Design the cover for the service opening in a robot pedestal. A technician takes it off to reach the floor anchors, the foot of the arm and its power plug, perhaps a few times a year.

The opening is 440 mm wide and 500 mm high with 10 mm corners, in a flat upright panel of 2 mm sheet. Measured from the opening's centre, six M4 weld nuts sit behind the panel at x = ±230 mm and y = -260, 0 and +260 mm. Button-head screws with 7.6 mm heads go in from outside.

The cover carries only its own weight. It needn't seal, but it gets splashed with fat and wiped with detergent, and bare hands lift it off. Quantity: 300 a year.

Nothing loads this cover, so a flat sheet is enough; a folded rim would only add a ledge for fat. I use 2 mm 304 stainless, laser cut.

At 480 x 540 mm it laps the opening by 20 mm on every side. The screws then sit in the middle of that lap, 10 mm from both the door's edge and the opening.

The six holes are 5 mm for M4, so the door still goes on when the welded nuts are slightly out of place, and the 7.6 mm heads cover them. Corners have a 6 mm radius. Both outer edges are chamfered 0.3 mm, because the technician holds the sheet by them.

The model, in FreeCAD:

```python
"""Door."""

import FreeCAD as App
import Part
from FreeCAD import Vector

EDGE_BREAK = 0.3
PANEL_T = 2
DOOR = (480, 540)
DOOR_LAP = 20
DOOR_SCREW = 4


def door_spots():
    return [(i * (DOOR[0] - DOOR_LAP) / 2, k * (DOOR[1] - DOOR_LAP) / 2) for i in (-1, 1) for k in (-1, 0, 1)]


part = Part.makeBox(DOOR[0], DOOR[1], PANEL_T, Vector(-DOOR[0] / 2, -DOOR[1] / 2, 0))
upright = [e for e in part.Edges if abs(e.CenterOfMass.z - PANEL_T / 2) < 0.01]
part = part.makeFillet(6, upright)

# outlines of the top and bottom faces
rims = [e for e in part.Edges if abs(e.CenterOfMass.z - PANEL_T / 2) > 0.01]
part = part.makeChamfer(EDGE_BREAK, rims)

holes = [Part.makeCylinder(DOOR_SCREW / 2 + 0.5, PANEL_T + 2, Vector(x, y, -1)) for x, y in door_spots()]
part = part.cut(Part.makeCompound(holes))

result = part
Part.show(result)
```
